This housing carries the contacts of a three-pole, 400 V contactor in front of its magnet. Heights are from the panel, x and y from the centre, in mm.
- Base: top at 14, 3.5 screws at ±54, ±44.3. Hold down the core's ears, 98 across.
- Coil: front flange at 36, kept in. Its arm, 42 wide and level with the flange, leaves through the upper end wall.
- Carrier: plate 42 high, with three columns 20.6 x 12 at pitch 34. It rests at 59.3 on two rubber buffers, 8 x 30 x 3, at x ±17, and moves back 9.
- Six contact bars, 16 x 5, seated at 64: 20 wide round M5 screws at y ±41, 427 N cable pull each.
- Arc cover: seam at 75. Its skirts, 1.5 thick and 21.2 apart, straddle each pole back to 69.3. Its 4.2 screws: ±(17, 26). In the side walls the seam steps back to 69 at y ±23.5, 16 wide, and forward to 78 at y 0, 20 wide; the outermost skirts lap the back steps to 65.3, 21 wide. A slot in the cover, 6.2 wide and out to x 19.7, passes over the carrier's position flag, whose arm rests at 107: close it behind the flag.
- Terminal blocks: barbed clips at x ±15.9 catch at y ±39.85. Collars round the bars, 20 x 8.6, and barriers 1.5 thick at x ±19.1 reach in to y ±47.
- Side auxiliary block or interlock, on either side: its peg enters the outer column at y 0, height 64.5, and moves with it.

Arcs burn beside it; impulse 8 kV; 30,000 a year.

Arcs and hot bars heat this part, so it is BMC, a thermoset that doesn't melt. It is compression moulded round six brass M5 inserts.

A 3.5 mm deck parts the bars from the magnet. The inserts are 12 mm long, so bosses run on behind the deck and close 2.5 mm behind them.

Four 3 mm ribs do two jobs. They guide the carrier's plate with 0.3 mm play a side, and they end at 36.2 mm, which keeps the coil in with 0.2 mm of float. The buffer pockets are 1.8 mm deep, so the rubber stands 1.2 mm proud.

Troughs 24.4 mm wide take the cover's skirts with 0.1 mm a side. The 9.6 mm partitions between them are hollow, with 1.8 mm walls at the top, because solid ones would be thick lumps. The terminal blocks' clips catch on the ends of these hollows, so the brittle BMC needs no barbs of its own.

CAD program (CadQuery, mm):

```python
"""Housing."""

import cadquery as cq

DRAFT, WALL, PLAY, SLIP = 0.5, 2.5, 0.3, 0.1  # PLAY and SLIP: a side, for running and for slip fits
SIDES = (1, -1)
POLE_PITCH = 34
POLES = (-POLE_PITCH, 0, POLE_PITCH)
PARTITIONS = (-POLE_PITCH / 2, POLE_PITCH / 2)
CONTACT_GAP, OVERTRAVEL = 6, 3
STROKE = CONTACT_GAP + OVERTRAVEL
PLINTH_Z = 14
CORE_H = 18.5
ARMATURE_H = 23
CUSHION, CUSHION_R, CUSHION_SQUEEZE, WELL_Z = (6, 41, 4), 2, 0.4, 2.2
BUFFER, BUFFER_PROUD = (8, 30, 3), 1.2  # the opening blow squeezes it 0.7
CORE_Z = WELL_Z + CUSHION[2] - CUSHION_SQUEEZE
POLE_FACE_Z = CORE_Z + CORE_H
ARMATURE_Z = POLE_FACE_Z + STROKE + ARMATURE_H
FLANGE_Z = 36
BOBBIN_FLOAT = 0.2
ARM_NOTCH = 43
BODY, FLANGE_W, FLANGE_TOP = (96.4, 100.6), 117.4, 19
DIP, DIP_DEPTH = 25, 2
HOUSING_SCREW_AT, FLANGE_HOLE, COVER_SCREW_Y = (54, 44.3), 3.9, 26
COVER_SCREWS = [(s * POLE_PITCH / 2, s * COVER_SCREW_Y) for s in SIDES]
CARRIER_Z, BAR_Z = ARMATURE_Z + 3, 64
DECK_Z = CARRIER_Z + BUFFER_PROUD
SEAM_Z = 75
COVER_Z = 110.5
SEAM_RAMP, SEAM_TAB_Y, SEAM_TAB, SEAM_CREST = 2, 23.5, (16, -6), (20, 3)
SIDE_WINDOWS = (((5, 25), 21.2, 33.5), ((5.5, 5), 16, 54.5), ((4, 14), 0, 60))  # size, y, z
BOSS, BOSS_Y, GUIDE_RIB, GUIDE_X, THICK_WALL = (14, 15), 41.5, 3, 27, 3
SKIRT, TAB_LAP, SLEEVE_D, SLEEVE_H = 1.5, (21, 4), 7, 3
CHAMBER_W = 21.2
HOLLOW_W, HOLLOW_Y, HOLLOW_Z, CLIP_NOTCH = 6, 40, 65, (4.9, 12)
BAR_W = 16
BAR_T = 5
BAR_EYE = (20, 11)
BAR_SCREW_Y = 41
INSERT_D, INSERT_L, INSERT_WAIST = 7, 12, (6.2, 3)
SCREW_HOLE, PILOT_D, PILOT_DEPTH = 4.5, 3.6, 10.3
BAR_TOP = BAR_Z + BAR_T
CARRIER = (89.4, 42)
COLUMN = (20.6, 12)
FLAG_ARM_Z = 107
FLAG_SLOT, FIN_PLAY = (19.7, 6.2), 0.15
BARRIER_Y = 47
COLLAR = (20, 8.6)
MIDDLE = [(0, 0)]
SEAM_X = POLE_PITCH + CHAMBER_W / 2 + SKIRT


def pad(size, places, start, end, radius=0, plane="XY", draft=DRAFT):
    """Rectangles (w, h) or circles (d), sketched at start and extruded to end; they narrow by the draft."""
    if not isinstance(size, tuple):
        outline = cq.Sketch().circle(size / 2)
    elif radius:
        outline = cq.Sketch().rect(*size).vertices().fillet(radius)
    else:
        outline = cq.Sketch().rect(*size)
    way = 1 if end > start else -1
    base = cq.Plane.named(plane)
    # The second axis turns over with the normal
    outlines = [outline.moved(cq.Location(cq.Vector(u, way * v, 0))) for u, v in places]
    return (
        cq.Workplane(cq.Plane(base.zDir * start, base.xDir, base.zDir * way))
        .placeSketch(*outlines)
        .extrude(abs(end - start), taper=draft)
    )


def prism(corners, x, width):
    """A polygon in y and z, extruded to both sides of its plane at x."""
    return cq.Workplane("YZ", origin=(x, 0, 0)).polyline(corners).close().extrude(width / 2, both=True)


def mirrored(half):
    """A whole outline from its right half."""
    return half + [(-x, y) for x, y in reversed(half)]


def grown(size, by):
    return (size[0] + 2 * by, size[1] + 2 * by)


def four(x, y):
    return [(a * x, b * y) for a in SIDES for b in SIDES]


def at_poles(*levels):
    return [(x, level) for x in POLES for level in levels]


def seam_tooth(size, y):
    half, rise = size[0] / 2, size[1]
    return [(y + along, z) for along, z in mirrored([(half, SEAM_Z), (half - SEAM_RAMP, SEAM_Z + rise)])]


def seam_teeth(size, middles, inner):
    """Steps of the seam between housing and arc cover, on both side walls from x = inner outward."""
    teeth = cq.Workplane()
    for side in SIDES:
        for y in middles:
            teeth = teeth.union(prism(seam_tooth(size, y), side * (inner + WALL), 2 * WALL))
    return teeth.intersect(pad(BODY, MIDDLE, PLINTH_Z, COVER_Z))


EYE_START = BAR_SCREW_Y - BAR_EYE[1] / 2

dip = mirrored([(DIP / 2, FLANGE_TOP), (DIP / 2 - DIP_DEPTH, FLANGE_TOP - DIP_DEPTH)])
housing = (
    pad((FLANGE_W, BODY[1]), MIDDLE, PLINTH_Z, FLANGE_TOP, 1)
    .faces(">Z")
    .edges()
    .fillet(0.5)
    .cut(prism(dip, 0, FLANGE_W))
    .union(pad(BODY, MIDDLE, PLINTH_Z, SEAM_Z))
    .cut(pad(FLANGE_HOLE, four(*HOUSING_SCREW_AT), FLANGE_TOP, PLINTH_Z))
)

# Magnet room: four ribs guide the carrier and keep the bobbin; the rim holds the core's ears down
rib_start, rib_end = CARRIER[1] / 2 + PLAY, BODY[1] / 2 - 1.5
ribs = four(GUIDE_X, (rib_start + rib_end) / 2)
housing = (
    housing.cut(pad(grown(BODY, -WALL), MIDDLE, PLINTH_Z, DECK_Z, 1))
    .union(pad((GUIDE_RIB, rib_end - rib_start), ribs, DECK_Z, FLANGE_Z + BOBBIN_FLOAT))
    .union(pad(BOSS, at_poles(BOSS_Y, -BOSS_Y), DECK_Z, BAR_Z - INSERT_L - WALL, 3))
    .cut(pad((ARM_NOTCH, 8), [(0, BODY[1] / 2)], PLINTH_Z, FLANGE_Z + BOBBIN_FLOAT))
    .cut(pad(grown(BUFFER, 0.7), [(x, 0) for x in PARTITIONS], DECK_Z, CARRIER_Z + BUFFER[2], CUSHION_R))
)

# A trough for each pole, with seats for its two fixed contacts and the terminal blocks' collars
ends = at_poles(BODY[1] / 2, -BODY[1] / 2)
tabs = four(SEAM_X - SKIRT / 2, SEAM_TAB_Y)
eye = grown((BAR_EYE[0], BODY[1] - 2 * EYE_START), PLAY)
collar = grown((COLLAR[0], BODY[1] - 2 * BARRIER_Y), SLIP)
housing = (
    housing.cut(pad((CHAMBER_W + 2 * (SKIRT + SLIP), BODY[1] + 2), at_poles(0), SEAM_Z, BAR_TOP))
    .cut(pad(grown((SKIRT, TAB_LAP[0]), SLIP), tabs, SEAM_Z, BAR_TOP - TAB_LAP[1]))
    .cut(pad((BAR_W + 2 * PLAY, BODY[1] + 2), at_poles(0), BAR_TOP, BAR_Z))
    .cut(pad(eye, ends, BAR_TOP, BAR_Z))
    .cut(pad(collar, ends, BAR_Z, BAR_Z + (BAR_T - COLLAR[1]) / 2 - SLIP))
    .cut(pad(grown(COLUMN, 0.35), at_poles(0), BAR_TOP, DECK_Z))
)

# Waisted seats for the threaded inserts
inserts = at_poles(BAR_SCREW_Y, -BAR_SCREW_Y)
land = (INSERT_L - INSERT_WAIST[1]) / 2
housing = housing.cut(pad(INSERT_WAIST[0], inserts, BAR_Z, BAR_Z - INSERT_L, draft=0))
for top in (BAR_Z, BAR_Z + land - INSERT_L):
    housing = housing.cut(pad(INSERT_D, inserts, top, top - land, draft=0))

# Hollow partitions, with notches for the terminal blocks' clips and barriers
notches = four((POLE_PITCH + HOLLOW_W - CLIP_NOTCH[0]) / 2, HOLLOW_Y + 5)
housing = housing.cut(
    pad((HOLLOW_W, 2 * HOLLOW_Y), [(x, 0) for x in PARTITIONS], SEAM_Z, HOLLOW_Z)
).cut(pad(CLIP_NOTCH, notches, SEAM_Z, HOLLOW_Z))

# A fin shuts the slot by which the cover passes over the flag
fin = (FLAG_SLOT[0] - CHAMBER_W / 2, FLAG_SLOT[1])
housing = housing.union(
    pad(grown(fin, -FIN_PLAY), [(FLAG_SLOT[0] - fin[0] / 2, 0)], HOLLOW_Z, FLAG_ARM_Z - STROKE - 1)
)

# Sleeves insulate the cover screws where they cross the seam
housing = (
    housing.union(pad((HOLLOW_W + 2, 10), [*COVER_SCREWS, (PARTITIONS[1], 0)], HOLLOW_Z, SEAM_Z))
    .union(pad(SLEEVE_D, COVER_SCREWS, SEAM_Z, SEAM_Z + SLEEVE_H))
    .cut(pad(SCREW_HOLE, COVER_SCREWS, SEAM_Z + SLEEVE_H, SEAM_Z))
    .cut(pad(PILOT_D, COVER_SCREWS, SEAM_Z, SEAM_Z - PILOT_DEPTH))
    .union(seam_teeth(SEAM_CREST, [0], SEAM_X + SLIP))
    .cut(seam_teeth(SEAM_TAB, [SEAM_TAB_Y, -SEAM_TAB_Y], SEAM_X - SKIRT / 2))
)

for side in SIDES:
    outside, inside = side * (SEAM_X + THICK_WALL), side * (POLE_PITCH + COLUMN[0] / 2)
    for size, y, z in SIDE_WINDOWS:
        housing = housing.cut(pad(size, {(y, z), (-y, z)}, outside, inside, plane="YZ"))

result = housing
```
